A grill's heater slides forward and back by hand on a square tube, 30 x 30 mm with 3 mm walls, whose front end is open to fat and wash water. This part closes that end for good. At its left, the front face of a cross beam lies 2 mm ahead of the tube's end. It is flat up to 32 mm above the tube's underside, then bends back with an outer radius of 8 mm to the beam's top at 40 mm. The trays beside it are lifted out and washed by hand every day, so fingers and cloths pass here. The yearly need is 150.

One flat plate is enough. I laser-cut it from 2 mm stainless steel 304, 30 mm wide to match the tube, and weld it over the open end. At that thickness its face lies flush with the flat of the cross beam's front, so no step is left there to hold fat.

It is 38 mm high, so 8 mm stands above the tube as a lip and ends 2 mm below the beam's top. Beside the lip's top 6 mm the beam bends back, so the lip's left edge stands proud of it, by 1.1 mm at a height of 36 mm, where the rounded corner begins. That step would hold fat: the weld must run up this edge too, and be ground to a smooth slope.

The lip's right corner is cut off at a slant. It keeps its full height over the left 20 mm, next to the beam. All corners are rounded to 2 mm, since a cloth and fingers pass here.

CAD program (build123d, mm):

```python
"""Rail cap, drawn lying flat: x runs right from the tube's left side, y up from its underside, z forward from its open end."""

from build123d import *

TUBE = 30


def outline(points, plane=Plane.XY, radius=0):
    """A closed sketch through points; a third number, or radius, rounds a corner."""
    with BuildSketch(plane) as sketch:
        with BuildLine():
            Polyline(*[p[:2] for p in points], close=True)
        make_face()
        for p in points:
            if size := p[2] if len(p) > 2 else radius:
                fillet(sketch.vertices().sort_by_distance((*p[:2], 0))[0], size)
    return sketch.sketch


def slab(points, plane, thickness, radius=0, mode=Mode.ADD):
    extrude(outline(points, plane, radius), thickness, dir=plane.z_dir, mode=mode)


with BuildPart() as cap:
    slab([(0, 0), (TUBE, 0), (TUBE, TUBE), (TUBE - 10, TUBE + 8), (0, TUBE + 8)], Plane.XY, 2, 2)

result = cap.part
```
